An idler gear in a robot's wrist runs on a single ball bearing, 17 × 40 × 12 mm, and needs a fixed post to carry it. The housing's machined floor is zero; it has a recess 14 mm across (H7) and 3 deep, with an M6 thread in its middle. The bearing's inner ring must start 7 mm above the floor and be clamped on the post from above by a screw and a washer 25 mm across. The gear's hub leaves a 35 mm hole round the post's foot. The two gear meshes push sideways with up to 1.9 kN. Robots made a year: 200.

One M6 screw can do everything here: it passes through the post into the housing and clamps washer, bearing ring and post in one stack. The post is therefore a small stepped bush, turned from both ends in C45, with a 6.6 mm hole through it.

A spigot of 13.96 mm, 2.5 long, drops into the recess and fixes the centre without touching its floor. Above it a foot 22 mm across and 7 high lifts the bearing to its height and supports only the inner ring.

The 17 mm journal is 11.5 mm long, 0.5 less than the bearing, so the washer grips the ring. The gear force acts 13 mm above the floor and tips the post with 1.9 kN × 13 mm = 25 N m. The screw's 13 kN at the foot's 11 mm radius resists with 143.

CAD program (build123d, mm):

```python
"""Idler post. z runs along its axis and counts from the middle of the wrist, so the housing's floor lies at z = 95."""

import math
from collections import namedtuple
from build123d import *

SLIP = 0.02  # off the spigot's radius
X, Y, Z = Vector(1, 0, 0), Vector(0, 1, 0), Vector(0, 0, 1)
CLEAR = {3: 3.4, 4: 4.5, 5: 5.5, 6: 6.6, 8: 9, 10: 11, 12: 13.5, 16: 17.5, 20: 22, 24: 26}
SINK = {6: 11, 8: 15, 10: 18, 12: 20}  # counterbores for ISO 4762 heads
Holes = namedtuple("Holes", "plane spots d depth tap pitch thread sink", defaults=(0, 0, 0, 0))
Gear = namedtuple("Gear", "module teeth start end")


def facing(origin, way):
    """The plane at origin that looks along way."""
    return Plane(origin, x_dir=Y if abs(way.X) > 0.5 else X, z_dir=way)


def at_z(z, way=1, x=0, y=0):
    return facing((x, y, z), Z * way)


def polar(radius, angle):
    return radius * math.cos(math.radians(angle)), radius * math.sin(math.radians(angle))


def oblong(x0, x1, y0, y1, radius=0):
    return [(x0, y0, radius), (x1, y0, radius), (x1, y1, radius), (x0, y1, radius)]


def corner_ends(points, rounded):
    """For each point (u, v, size): where its radius or chamfer starts, the middle of the radius, and where it ends."""
    spots = [Vector(*p[:2]) for p in points]
    for k, (spot, point) in enumerate(zip(spots, points)):
        size = point[2] if len(point) > 2 else 0
        back, ahead = (spots[k - 1] - spot).normalized(), (spots[(k + 1) % len(spots)] - spot).normalized()
        half = math.radians(back.get_angle(ahead)) / 2
        run = size / math.tan(half) if rounded and size else size
        middle = spot + (back + ahead).normalized() * (size / math.sin(half) - size) if rounded and size else None
        yield spot + back * run, middle, spot + ahead * run


def outline(points, plane=Plane.XY, rounded=True):
    """A face through points (u, v) or (u, v, corner radius) that looks along the plane's normal."""
    if sum(a[0] * b[1] - a[1] * b[0] for a, b in zip(points, points[1:] + points[:1])) < 0:
        points = points[::-1]
    ends, edges = list(corner_ends(points, rounded)), []
    for (start, middle, end), following in zip(ends, ends[1:] + ends[:1]):
        if (end - start).length > 1e-6:
            edges.append(Edge.make_line(start, end) if middle is None else Edge.make_three_point_arc(start, middle, end))
        if (following[0] - end).length > 1e-6:
            edges.append(Edge.make_line(end, following[0]))
    return plane * Face(Wire(edges))


def spin(points, plane=Plane.XY, mode=Mode.ADD, rounded=False):
    """Revolves the half section (radius, height) or (radius, height, chamfer) about the plane's normal."""
    section = outline(points, Plane(plane.origin, x_dir=plane.x_dir, z_dir=-plane.y_dir), rounded)
    revolve(section, Axis(plane.origin, plane.z_dir), mode=mode)


def clearance(plane, spots, screw, depth, sink=0):
    return Holes(plane, spots, CLEAR[screw], depth, sink=(SINK[screw], sink) if sink else 0)


def stepped(steps, lead=0):
    """The solid that a stepped hole takes out, with its mouth at the origin."""
    points, top = [(0, 0)], 0
    for diameter, depth in steps:
        points += [(diameter / 2 + lead, -top), (diameter / 2, -top - lead)] if lead else [(diameter / 2, -top)]
        points += [(diameter / 2, -depth)]
        top = depth
    return Solid.revolve(outline(points + [(0, -top)], Plane.XZ), 360, Axis.Z)


def drill(*rows):
    tools = []
    for row in rows:
        steps = [row.sink] if row.sink else [(row.tap, row.thread)] if row.tap else []
        steps += [(row.d, row.depth)] if not steps or row.depth > steps[0][1] else []
        tools += [stepped(steps).moved(row.plane.location * Pos(*spot)) for spot in row.spots]
    if tools:
        add(tools, mode=Mode.SUBTRACT)


GEAR_FLOOR = 95
WRIST_GEAR_TEETH = 30
IDLER_TEETH = 46
KEY_PLAY, KEY_SLIDE, BACKLASH = 0.3, 0.03, 0.15


def keyway_top(shaft, key):
    return shaft / 2 + key.height - key.sunk + KEY_PLAY


def hub_keyway(shaft, key, start, end):
    half = (key.width + KEY_SLIDE) / 2
    extrude(outline(oblong(0, keyway_top(shaft, key), -half, half), at_z(start)), end - start, mode=Mode.SUBTRACT)


def tip(gear):
    return gear.module * (gear.teeth / 2 + 1)


def flank(module, teeth):
    """Radius and half angle of an involute tooth gap, from the root to beyond the tip."""
    pressure, pitch = math.radians(20), module * teeth / 2
    base, root, top = pitch * math.cos(pressure), pitch - 1.25 * module, pitch + 1.1 * module
    middle = (math.pi * module + BACKLASH) / 4 / pitch - math.tan(pressure) + pressure
    start = max(base, root)
    points = [(r, math.degrees(middle + math.tan(math.acos(base / r)) - math.acos(base / r))) for r in (start, 0.55 * start + 0.45 * top, top)]
    return [(root, points[0][1])] * (root < base) + points


def flank_edges(points):
    """The arc that follows the involute, and the radial line below its base circle if there is one."""
    return [Edge.make_three_point_arc(*points[-3:])] + [Edge.make_line(*points[:2])] * (len(points) > 3)


def cut_teeth(gear):
    """Spur teeth, one of them on +x."""
    points, step, edges = flank(gear.module, gear.teeth), 360 / gear.teeth, []
    for k in range(gear.teeth):
        rising, falling, following = ([Vector(*polar(r, (k + place) * step + way * a)) for r, a in points] for place, way in ((-0.5, 1), (0.5, -1), (0.5, 1)))
        edges += [*flank_edges(rising), Edge.make_line(rising[-1], falling[-1]), *flank_edges(falling), Edge.make_line(falling[0], following[0])]
    waste = Face(Wire.make_circle(tip(gear) + 2 * gear.module), [Wire(edges)])
    extrude(Pos(0, 0, gear.start) * waste, gear.end - gear.start, dir=Z, mode=Mode.SUBTRACT)


SLEEVE_TOP = GEAR_FLOOR + 3
WRIST_TEETH, IDLER_GEAR_TEETH = (Gear(2, teeth, SLEEVE_TOP + 2, SLEEVE_TOP + 18) for teeth in (WRIST_GEAR_TEETH, IDLER_TEETH))
IDLER_SEAT = WRIST_TEETH.start + 2
IDLER_POST = [(0, GEAR_FLOOR - 2.5), (7 - SLIP, GEAR_FLOOR - 2.5, 0.5), (7 - SLIP, GEAR_FLOOR), (11, GEAR_FLOOR), (11, IDLER_SEAT), (8.5, IDLER_SEAT),
              (8.5, IDLER_SEAT + 11.5, 0.5), (0, IDLER_SEAT + 11.5)]
IDLER_POST_HOLES = [clearance(at_z(IDLER_SEAT + 11.5), [(0, 0)], 6, 21)]
section = IDLER_POST
holes = IDLER_POST_HOLES
gear = None
keyway = None

with BuildPart() as part:
    spin(section)
    drill(*holes)
    if gear:
        cut_teeth(gear)
    if keyway:
        hub_keyway(*keyway)

result = part.part
```
